A robot's forearm tube has to be joined to its elbow, 30 times a year, by a piece that carries 150 Nm of bending and lets the wires through. Datum: the elbow's port face and the tube's axis, in mm. The port is a socket 107 in diameter and 11 deep, in a body 120 across. Ten countersunk M4 screws enter it radially, 5.15 below the face, and their tips reach a radius of 45.8; they are 36° apart from 18° on, but the first is at 22°. The tube is 88.9 outside and bored to 84 for a length of 41. It begins 21 above the face, and has a 5 mm pin hole at 180°, 20 from its end.

The elbow side is much wider than the tube, so the piece is a flare, turned from thick 6061-T6 tube. Below the port face a 106.9 mm spigot, 10.5 mm long, fills the socket without touching its floor. Its wall is 8 mm, so the M4 screws get 7.6 mm of thread and don't stick out into the wires' way. One thread at 22° fixes the turning position.

Above, a 119 mm rim tapers to the tube's 88.9 mm, and the bore tapers with it. The neck then enters the tube for 40 mm at 83.8 mm, which leaves 0.1 mm all round for glue. The wall there is 3 mm and sees 150 000 × 41.9 / 622 000 = 10 MPa.

A hole reamed to 4.97 mm holds a cross pin by a press fit. It sets the angle while the glue cures and backs it up afterwards.

The model, in CadQuery:

```python
"""Forearm end medium."""

import cadquery as cq

FORE_TUBE = (88.9, 3, 84)
TUBE_LAP = 40
GLUE_GAP, LINK_PIN = 0.1, (5, 8)  # a cross pin clocks each end of a link and backs up the glue
PORT_KEY = 4  # one screw of each port stands this many degrees off the pitch, so that a joint goes in one way only

r = 60
band = 11
port_screw = (4, 12, 10)  # thread, length, count

seat_r = r - 2
socket_r = seat_r - port_screw[0] - 0.5
spigot_bore = seat_r - port_screw[1] - 0.5

# The flared end of a link. It is bonded and pinned in its tube.
outer, inner, rim = FORE_TUBE[0] / 2, FORE_TUBE[2] / 2 - GLUE_GAP, r - 0.5
neck = round(9 + 0.8 * (rim - outer))
hollow = inner - 3
spigot_r = socket_r - 0.05  # 0.1 of clearance in the socket
bottom, top = 0.5 - band, neck + TUBE_LAP

body = (
    cq.Workplane("XZ")
    .polyline([
        (spigot_bore, bottom + 0.3),
        (spigot_bore + 0.3, bottom),
        (spigot_r - 0.5, bottom),
        (spigot_r, bottom + 0.5),
        (spigot_r, 0),
        (rim - 0.3, 0),
        (rim, 0.3),
        (rim, 4),
        (outer, neck - 5),
        (outer, neck),
        (inner, neck),
        (inner, top - 1),
        (inner - 1, top),
        (hollow + 0.5, top),
        (hollow, top - 0.5),
        (hollow, neck - 8),
        (spigot_bore, -1),
    ])
    .close()
    .revolve(360, (0, 0, 0), (0, 1, 0))
)

# both ends of the flare
body = body.edges("%CIRCLE").filter(lambda e: abs(e.Center().z - 4) < 0.01).fillet(1)
body = body.edges("%CIRCLE").filter(lambda e: abs(e.Center().z - (neck - 5)) < 0.01).fillet(10)

# the port's ring of screws
screw = (
    cq.Workplane("YZ", origin=(spigot_bore - 0.2, 0, 0.35 - band / 2))
    .circle(port_screw[0] / 2)
    .extrude(socket_r - spigot_bore + 0.2)
)
count = port_screw[2]
first, *others = [180 / count + 360 * k / count for k in range(count)]
for angle in (first + PORT_KEY, *others):
    body = body.cut(screw.rotate((0, 0, 0), (0, 0, 1), angle))

# the cross pin, reamed through one wall
pin = (
    cq.Workplane("YZ", origin=(-inner, 0, neck + TUBE_LAP / 2))
    .circle((LINK_PIN[0] - 0.03) / 2)
    .extrude(3.2)
)

result = body.cut(pin)
```
